A toy robot needs one pin for three places, 600,000 a year in all. In two of them it joins an arm to a shoulder fork: two prongs with 1.48 mm holes, 8.4 mm over their outer seats and 3.8 mm apart, with a 1.7 mm bore turning between them. The fork's outside is rounded to a radius of 4.7 mm about a point 0.3 mm inboard of the pin's axis, so each seat, 2.4 mm across, is sunk 0.5 mm at its middle but only 0.25 mm at its outermost edge, and nothing may stand out of it. In the third place the pin carries a tail roller with a 1.7 mm bore between two cheeks that measure 8.4 mm over their outsides and have the same holes. The arm loads it with 25 N across the middle; it must never work loose, and its head can be seen.

Both joints are 8.4 mm over their seats, so a single pin serves them all. At 600,000 a year it is headed from wire in C10C, knurled under the head to grip the plastic, and nickel plated because the head shows. A press of 0.02 mm alone can creep loose, so the knurl measures 1.6 to 1.65 mm over its twelve crests, 0.12 to 0.17 mm more than the hole. It runs along the first 2 mm under the head, and so stays within the first prong, which is (8.4 - 3.8) / 2 = 2.3 mm thick.

The shank is 1.5 mm: 0.02 over the holes for a press, 0.2 under the bore for free turning. In double shear, 25 N / (2 x 1.77 mm²) is 7 MPa. Bending counts for more: even if the prongs bear only at their middles, 6.1 mm apart, 25 N x 6.1 mm / 4 is 38 N mm, and over a section modulus of 0.33 mm³ that makes 115 MPa. C10C yields at some 250 MPa, so strength doesn't ask for more.

It is 8.6 mm long under the head. That takes it through both holes, and it ends 0.2 mm into the far seat, still below the surface. The head, 2.2 x 0.3 mm, lands on the floor of its own seat and sets the depth of pressing. At the outer edge of its flat top, 0.9 mm from the axis, the rounded fork rises only √(4.7² - 1.2²) - 4.2 = 0.34 mm over that floor. A head as high as the seat is deep, 0.5 mm, would stand out there by 0.16 mm; at 0.3 mm it lies 0.04 mm below the surface. A long taper at the tip leads the pin through the first prong, the bore and the second prong.

CAD program (build123d, mm):

```python
"""Hinge pin. It joins each arm to its knuckle, and carries the tail roller."""

from build123d import *

LEAD = 0.3  # chamfers that lead a shaft or a peg in
PIN_D, PIN_L, PIN_HEAD_D, PIN_HEAD_H = 1.5, 8.6, 2.2, 0.3  # the head stays under the fork's rounded outside
KNURL_D, KNURL_L = 1.62, 2  # 1.6 to 1.65 over the crests; it ends within the first prong
HINGE_PIN_PROFILE = [(0, -PIN_L), (PIN_D / 2 - LEAD, -PIN_L), (PIN_D / 2, 2 * LEAD - PIN_L), (PIN_D / 2, 0),
                     (PIN_HEAD_D / 2, 0), (PIN_HEAD_D / 2, PIN_HEAD_H - 0.15), (PIN_HEAD_D / 2 - 0.2, PIN_HEAD_H), (0, PIN_HEAD_H)]

with BuildPart() as pin:
    with BuildSketch(Plane.XZ):
        Polygon(*HINGE_PIN_PROFILE, align=None)
    revolve(axis=Axis.Z)
    # the knurl: the corners of three squares are its twelve crests, and its upper end lies in the head
    with BuildSketch(Plane.XY.offset(-KNURL_L)):
        for turn in (0, 30, 60):
            RegularPolygon(KNURL_D / 2, 4, rotation=turn)
    extrude(amount=KNURL_L + PIN_HEAD_H / 2)

result = pin.part
```
